This part joins a gripper's central rod to a robot wrist. Datum: its underside, z = 0, with the axis at the centre.

- Wrist above: ISO 9409-1-50-4-M6, 63 mm across, 31.5 mm centring recess. M6 threads on a 50 mm circle at 56°, 146°, 236° and 326°; 6 mm dowel at 101° on the same circle.
- The wrist screws go in from below.
- Rod below: 10 mm, ending in an 8 mm square that may enter 5 mm. Corner radii are 1.8 mm, but 3 mm at 45°. Its end has an M6 thread that starts 3 mm in, for a 20 mm countersunk screw from above.
- A clamp support for the rod bears on the underside, with M5 screws at radius 16 mm, at 125° and 305°. It holds the rod against 9 N m of twist.
- Load: 200 N sideways, 175 mm below the underside and 73.5 mm off the axis.
- Angular play at the rod: under 0.6° either way.
- 100 a year.

The knock brings 200 x 0.175 = 35 N m of bending and 14.7 N m of twist. Only at the wrist are they spread over a 63 mm face. At the rod, the clamp holds 9 N m of the twist, and the socket has to bear the other 5.7. The square bears on half of each face, 4.3 mm deep between the broken edges: three halves are 2.2 mm wide, and the one at the rounder corner 1 mm. At 6061-T6's yield of 276 MPa that takes 276 x 4.3 x (3 x 2.2² + 1²) / 2 = 9200 N mm, or 9.2 N m. So 6061 is enough, but only with the clamp tight: the socket alone would yield. The part is round and turned in two chuckings; socket and holes follow on the mill.

I make the disc 12 mm thick. The wrist screws' heads sink 7 mm into it, which leaves 5 mm under them. A 31.48 mm pilot, 3 mm high, centres it.

The square socket is 5 mm deep and 0.02 mm larger than the rod on each face, which allows about 0.5° either way. Its rounder corner admits the rod one way only. Above the socket, 10 mm of metal holds the countersink, and the 20 mm screw gets about 7 mm of thread in the rod.

The dowel hole is reamed to 5.98 mm for a press fit. Two spare counterbored holes lie on the bolt circle.

CAD program (FreeCAD, mm):

```python
"""Flange. z = 0 is the underside; the top and its pilot meet an ISO 9409-1-50-4-M6 wrist."""

import math

import FreeCAD as App
import Part
from FreeCAD import Vector

EDGE = 0.4  # broken edges
KEY_PLAY = 0.04  # the rod's square in its socket, both sides together
SCREWS = {3: (5.5, 3, 2.5, 0.5, 3.4), 4: (7, 4, 3, 0.7, 4.5), 5: (8.5, 5, 4, 0.8, 5.5), 6: (10, 6, 5, 1, 6.6)}
PITCH = {d: row[3] for d, row in SCREWS.items()}
CLEAR = {d: row[4] for d, row in SCREWS.items()}
SINK_D = 14  # for the rod screw's head
ROD_SEAT = 5  # depth of the square socket
SQUARE_AF = 8
SQUARE_R, SQUARE_KEY_R = 1.8, 3  # one corner is rounder, so it fits one way only
SUPPORT_HOLES = 32
SUPPORT_THREAD = 8.3
FLANGE_D = 63
FLANGE_T = 12
PILOT_D, PILOT_H = 31.48, 3  # 31.5 h7
BOLT_CIRCLE, BOLT_ANGLE, SPARE_ANGLE = 50, 56, 24
BOLT_CBORE_D = 10.5
BOLT_CBORE = 7
DOWEL_DEPTH = 7
DOWEL_HOLE, DOWEL_DRILL = 5.98, 5.8  # a press fit
DOWEL_ANGLE = BOLT_ANGLE + 45
FLANGE_SUPPORT_ANGLE = 35
UP, DOWN = Vector(0, 0, 1), Vector(0, 0, -1)


def polar(radius, degrees):
    return radius * math.cos(math.radians(degrees)), radius * math.sin(math.radians(degrees))


def drilled(d, depth):
    """The room of a blind hole below z = 0, with the drill's point."""
    hole = Part.makeCylinder(d / 2, depth, Vector(0, 0, 0), DOWN)
    point = Part.makeCone(d / 2, 0, 0.3 * d, Vector(0, 0, -depth), DOWN)
    return hole.fuse(point).removeSplitter()


def tapped(d, thread):
    """The room of a blind tapped hole below z = 0: the thread, and its core hole two pitches deeper."""
    core = drilled(d - PITCH[d], thread + 2 * PITCH[d])
    return core.fuse(Part.makeCylinder(d / 2, thread, Vector(0, 0, 0), DOWN)).removeSplitter()


def square(depth, grow=0):
    """The square on each end of the rod, or grown for its socket."""
    half = SQUARE_AF / 2 + grow
    body = Part.makeBox(2 * half, 2 * half, depth, Vector(-half, -half, 0))
    key = [e for e in body.Edges if min(e.CenterOfMass.x, e.CenterOfMass.y) > half - 0.01]
    body = body.makeFillet(SQUARE_KEY_R + grow, key)
    corners = [e for e in body.Edges if min(abs(e.CenterOfMass.x), abs(e.CenterOfMass.y)) > half - 0.01]
    return body.makeFillet(SQUARE_R + grow, corners)


def support_holes(angle):
    return [polar(SUPPORT_HOLES / 2, angle + side) for side in (-90, 90)]


def bolt_holes():
    return [polar(BOLT_CIRCLE / 2, BOLT_ANGLE + 90 * k) for k in range(4)]


def spare_holes():
    return [polar(BOLT_CIRCLE / 2, SPARE_ANGLE + 180 * k) for k in range(2)]


top = FLANGE_T + PILOT_H

flange = Part.makeCylinder(FLANGE_D / 2, FLANGE_T)
flange = flange.makeChamfer(EDGE, [e for e in flange.Edges if isinstance(e.Curve, Part.Circle)])
flange = flange.fuse(Part.makeCylinder(PILOT_D / 2, PILOT_H, Vector(0, 0, FLANGE_T))).removeSplitter()
flange = flange.cut(square(ROD_SEAT, KEY_PLAY / 2))

pilot_rim = [e for e in flange.Edges if e.CenterOfMass.z > top - 0.01]
socket_rim = [
    e for e in flange.Edges
    if abs(e.CenterOfMass.z) < 0.01 and e.Vertexes[0].Point.Length < SQUARE_AF
]
flange = flange.makeChamfer(EDGE, pilot_rim + socket_rim)

# the rod screw
flange = flange.cut(Part.makeCylinder(CLEAR[6] / 2, top))
flange = flange.cut(Part.makeCone(SINK_D / 2, 0, SINK_D / 2, Vector(0, 0, top), DOWN))

for x, y in bolt_holes() + spare_holes():
    flange = flange.cut(Part.makeCylinder(CLEAR[6] / 2, FLANGE_T, Vector(x, y, 0), UP))
    flange = flange.cut(Part.makeCylinder(BOLT_CBORE_D / 2, BOLT_CBORE, Vector(x, y, 0), UP))

support = tapped(5, SUPPORT_THREAD).rotated(Vector(0, 0, 0), Vector(1, 0, 0), 180)
for x, y in support_holes(FLANGE_SUPPORT_ANGLE):
    flange = flange.cut(support.translated(Vector(x, y, 0)))

dowel = Vector(*polar(BOLT_CIRCLE / 2, DOWEL_ANGLE), FLANGE_T)
flange = flange.cut(Part.makeCylinder(DOWEL_HOLE / 2, DOWEL_DEPTH, dowel, DOWN))
flange = flange.cut(drilled(DOWEL_DRILL, DOWEL_DEPTH + 1).translated(dowel))

result = flange.removeSplitter()
Part.show(result)
```
